Incoming and outgoing phase cables of a 200 A meter socket each end in one of these; 120,000 a year.

Datum: centre of the underside, which lies on a 4 thick copper link and is held by an M6 bolt from below. The lug stands in a pocket of the plastic block, 36.7 by 23.7 at its mouth, which reaches 8 above the datum and keeps the lug from turning when its screw is tightened. Copper or aluminium cable, 4.7 to 17.3 across, is laid in from above, not threaded through. A separate cap then slides in along the cable's direction and carries an M12 screw that presses the cable down. The cap is 18 wide and 15 high, its lower 7.5 widened to 22.5 across, and 25 long. The widened part is what it can be held by.

Tightening to 31 N m presses with 13 kN, and the same force lifts the cap. The nearest lug of another phase is centred 50.5 away sideways, and 12.7 of air must remain between them.

Everything the cap and cable need runs in one direction, so the lug is a 23 length sawn from an extrusion. Aluminium 6061-T6, tinned, suits both cable metals and is strong enough for an open channel.

The channel is 18 wide and 18 high below the cap, for the 17.3 cable. A shallow cradle in the floor centres thin ones. The floor is 11 thick, 10 at the cradle, which gives the M6 bolt ample thread.

Above the channel, grooves 23 across take the cap's wide part, under hooks 18.5 apart. The wall behind the groove is the weak place, 6.5 thick. Each wall carries 6.45 kN at a lever of 4.5: 180 MPa in bending plus 43 in tension, 223 in all, against a yield of about 275.

That makes the lug 36 wide and leaves 14.5 to its neighbour. The walls end in rounded beads 2 above the cap, so no sharp edge runs along their tops. The sawn ends are drawn with sharp edges, some of which face the next lug; these must be broken by about 0.5 before tinning.

The part in FreeCAD (millimetres):

```python
"""Lug."""

import FreeCAD as App
import Part
from FreeCAD import Vector

LINK_T = 4
LUG_W, LUG_L, BEAD_R, BEAD_H = 36, 23, 4.3, 2  # each wall ends in a round bead that stands over the cap
LUG_FLOOR, CHANNEL, CRADLE, CRADLE_R = 11, 18, 1, 7
LID_W = 18
LID_T = 15
HOOK = 2.25
LID_PLAY = 0.25
LID_Z = LUG_FLOOR + CHANNEL
LUG_H = LID_Z + LID_T + BEAD_H


def block(width, height, z):
    """A box as long as the lug, centred on the Z axis, with its underside at z."""
    return Part.makeBox(width, LUG_L, height, Vector(-width / 2, -LUG_L / 2, z))


def long_edges(shape, z):
    """The edges that run along Y at height z."""
    return [e for e in shape.Edges
            if abs(e.CenterOfMass.y) < 0.01 and abs(e.CenterOfMass.z - z) < 0.01]


def lug_body(top_r=BEAD_R):
    """An open channel, with a cradle that centres a thin cable, and grooves under hooks for the sliding cap."""
    body = block(LUG_W, LUG_H, 0)
    body = body.makeFillet(LINK_T, long_edges(body, 0))  # keeps clear of the bend where a link rises beside the lug

    channel = block(CHANNEL, LUG_H, LUG_FLOOR)
    channel = channel.makeFillet(2.5, long_edges(channel, LUG_FLOOR))
    cradle = Part.makeCylinder(CRADLE_R, LUG_L,
                               Vector(0, -LUG_L / 2, LUG_FLOOR - CRADLE + CRADLE_R), Vector(0, 1, 0))

    groove_z = LID_Z - 2 * LID_PLAY
    groove_h = LID_T / 2 + 2 * LID_PLAY
    groove = block(LID_W + 2 * (HOOK + LID_PLAY), groove_h, groove_z)
    groove = groove.makeFillet(0.4, long_edges(groove, groove_z) + long_edges(groove, groove_z + groove_h))
    opening = block(LID_W + 2 * LID_PLAY, LUG_H, groove_z)

    for tool in (channel, cradle, groove, opening):
        body = body.cut(tool)
    body = body.removeSplitter()
    return body.makeFillet(top_r, long_edges(body, LUG_H))


lug = lug_body().cut(Part.makeCylinder(3, LUG_H))

result = lug.removeSplitter()
Part.show(result)
```
